This is the rear wall of the leak-catching tub under a benchtop wafer dryer, 300 a year, and water supply, nitrogen supply and drain pass through it. Seen from behind, with x to the right from the middle and z from the bench, it meets a 9.53 mm polypropylene floor 263.94 mm wide, two 9.53 mm side walls with outer faces at x = ±139.5 mm, and a deck whose underside lies at z = 133 mm and has a groove 2 mm deep; a 41.3 mm drain pipe, falling 10 degrees to the rear, passes at x = 0, z = 79.9 mm in a soft grommet made for a 56 mm hole, and two M20 bulkhead inlets sit at x = -92 mm, z = 66 and 106 mm. The pipe moves a little with the spinning machinery, and if a hose parts, 25 l/min of water must run out at the back before the tub is half full.

Routing suits this wall: it is a flat board with grooves and holes, and 300 a year don't repay a mould. It is 9.53 mm polypropylene, so it welds to the rest of the tub.

The board is 279 x 135 mm; its top 2 mm stand in the deck's groove. Grooves 2 mm deep on the inside take floor and side walls, so the tub locates itself for welding.

The 56 mm drain hole leaves about 6 mm above and below the sloping pipe. Only the grommet's soft membrane touches it, so little vibration reaches the tub. The inlets get 20.5 mm holes.

A slot of 60 x 14 mm, centred at x = 70, z = 19 mm, lets leaks out. Its area is 798 mm², so 25 l/min needs 0.87 m/s at a flow coefficient of 0.6. That takes 39 mm of head, and the water stands 58 mm above the bench, below the half-full level of 71 mm.

CAD program (CadQuery, mm):

```python
"""Pedestal back, drawn lying on its inside face: x runs to the right seen from behind, and y is the height above the bench."""

import math
import cadquery as cq

TILT = 10
SIN, COS = math.sin(math.radians(TILT)), math.cos(math.radians(TILT))
CLEAR = {3: 3.4, 4: 4.5, 5: 5.5, 6: 6.6, 8: 9, 20: 20.5}
BOARD = 9.53
REBATE, REBATE_PLAY = 2, 0.1  # rebates locate the panels for welding
SKIRT_Z = 133
RECESS, AXIS_H = 11, 197
PED_W = 279
PED_BACK = 519
PED_R = 2
WALL_H = SKIRT_Z + REBATE
FLOOR_W = PED_W - 2 * (BOARD - REBATE)
WALL_X = (PED_W - BOARD) / 2
LEAK_SLOT, LEAK_AT = (60, 14), (70, 19)  # passes the 25 l/min of a parted hose with the tub half full
INLET_X, GAS_INLET_Z, WATER_INLET_Z, INLET_THREAD = 92, 66, 106, 20
DRAIN_V = -160
GROMMET_HOLE = 56


def lean(depth, height):
    """Turns a depth and a height in the machine, which leans back by TILT, into level y to the rear and upright z."""
    return depth * COS + height * SIN, height * COS - depth * SIN


def side_view(depth, v):
    """y from the dryer's front and z from the bench, of a point at a depth behind the leaning front panel and a height v from the spin axis."""
    y, z = lean(RECESS + depth, AXIS_H + v)
    return y, SKIRT_Z + z


DRAIN_Z = side_view(0, DRAIN_V)[1] - (PED_BACK - BOARD / 2 - side_view(0, DRAIN_V)[0]) * SIN / COS


def make_pedestal_front():
    floor_rebate = (
        cq.Workplane("XY")
        .center(0, BOARD / 2)
        .rect(FLOOR_W, BOARD + 2 * REBATE_PLAY)
        .extrude(REBATE)
    )
    wall_rebates = (
        cq.Workplane("XY")
        .pushPoints([(x, WALL_H / 2) for x in (-WALL_X, WALL_X)])
        .rect(BOARD + 2 * REBATE_PLAY, WALL_H)
        .extrude(REBATE)
    )
    return (
        cq.Workplane("XY")
        .box(PED_W, WALL_H, BOARD, centered=(True, False, False))
        .edges("|Y and >Z")
        .fillet(PED_R)
        .cut(floor_rebate)
        .cut(wall_rebates)
    )


grommet_hole = cq.Workplane("XY").center(0, DRAIN_Z).circle(GROMMET_HOLE / 2).extrude(BOARD)
inlets = (
    cq.Workplane("XY")
    .pushPoints([(-INLET_X, GAS_INLET_Z), (-INLET_X, WATER_INLET_Z)])
    .circle(CLEAR[INLET_THREAD] / 2)
    .extrude(BOARD)
)
leak_slot = cq.Workplane("XY").center(*LEAK_AT).slot2D(*LEAK_SLOT).extrude(BOARD)

result = make_pedestal_front().cut(grommet_hole).cut(inlets).cut(leak_slot)
```
